Two geared fingers and their servo are mounted on this small platform between the side plates of a robot arm's forearm. The datum is its centre, with x toward the fingertips. The side plates are 3 mm thick, with inner faces at y = ±21 mm, and each has two slots of 8.25 × 3.25 mm at x = ±7.5; they are screwed onto the ends of a 42 mm standoff, which runs across 20 mm ahead of the datum and 5 mm below the platform. The servo hangs below. Its 22.8 × 12.2 mm case is centred at (0, 10.5), the ears are 32.3 mm long with M2 holes at x = ±13.9, and the head passes up through the platform, with its output, the first finger's axis, at (5.3, 10.5). The second finger turns on a post at (5.3, -10.5), held by an M3 screw. The servo stalls at 0.18 N m, and the gear teeth can then push the post sideways with up to about 20 N, if the second finger alone is blocked. Classroom use, 3,000 a year.

The side plates are screwed to their standoff and can't spread, so tabs are enough to hold this piece: two on each side, 8 mm wide and 3 mm long, with chamfered tips. The shoulders beside them meet the plates' inner faces at the 42 mm spacing that the standoff sets. Laser-cut 3 mm plywood makes tabs, window and holes in one pass, so both finger axes are placed by the same cut and the gear spacing depends little on assembly.

The length of 35 mm follows from the servo. Its ears are 32.3 mm long and bear fully, with 2.5 mm of wood beyond each screw hole. The window is 23.1 × 12.5 mm and leaves a 4.25 mm strip beside the side plate. If the second finger alone is blocked at stall, the teeth push the servo back as hard as they push the post: 17.1 N along x and 9.6 N along y, at (5.3, 0), midway between the finger axes. About the case's centre that makes 17.1 × 10.5 + 9.6 × 5.3 = 230 N mm, or 230 / 27.8 = 8.3 N at each ear screw. With half the push added, the worse screw takes √(8.6² + (4.8 + 8.3)²) = 16 N. On the wood that is 16 / (2 × 3) = 2.7 MPa, which is little for plywood.

The post needs only a 3.2 mm hole, because clamping, not the hole, keeps it upright.

The model, in CadQuery:

```python
"""Palm. The origin is at the middle of the underside, on which the servo's ears bear; z points up."""

import cadquery as cq

PLY = 3
M3_HOLE = 3.2
M2_HOLE = 2.2
TAB_LEAD = 0.5  # lead-in chamfer of every tab
SERVO_L = 22.8
SERVO_PITCH = 27.8
SERVO_NOSE = 6.1  # from the output's axis to the end where the lead leaves
SERVO_MID = SERVO_NOSE - SERVO_L / 2
SERVO_WINDOW = (23.1, 12.5)
EAR_HOLES = [(SERVO_MID + s * SERVO_PITCH / 2, 0) for s in (-1, 1)]
FORK = 42  # between the forearm's side plates
PALM_L, PALM_TAB, PALM_TAB_X = 35, 8, 7.5
GEAR_CENTRES = 21
PIVOT_X = -SERVO_MID

# each strip spans the palm and ends in a tab on either side
tabs = (
    cq.Workplane("XY")
    .pushPoints([(s * PALM_TAB_X, 0) for s in (-1, 1)])
    .rect(PALM_TAB, FORK + 2 * PLY)
    .extrude(PLY)
    .edges("|Z")
    .chamfer(TAB_LEAD)
)

palm = (
    cq.Workplane("XY")
    .rect(PALM_L, FORK)
    .extrude(PLY)
    .union(tabs)
    # window and ear holes of a micro servo, from its output's axis
    .faces(">Z")
    .workplane(origin=(PIVOT_X, GEAR_CENTRES / 2, PLY))
    .pushPoints([(SERVO_MID, 0)])
    .rect(*SERVO_WINDOW)
    .cutThruAll()
    .pushPoints(EAR_HOLES)
    .hole(M2_HOLE)
    .pushPoints([(0, -GEAR_CENTRES)])
    .hole(M3_HOLE)
)

result = palm
```
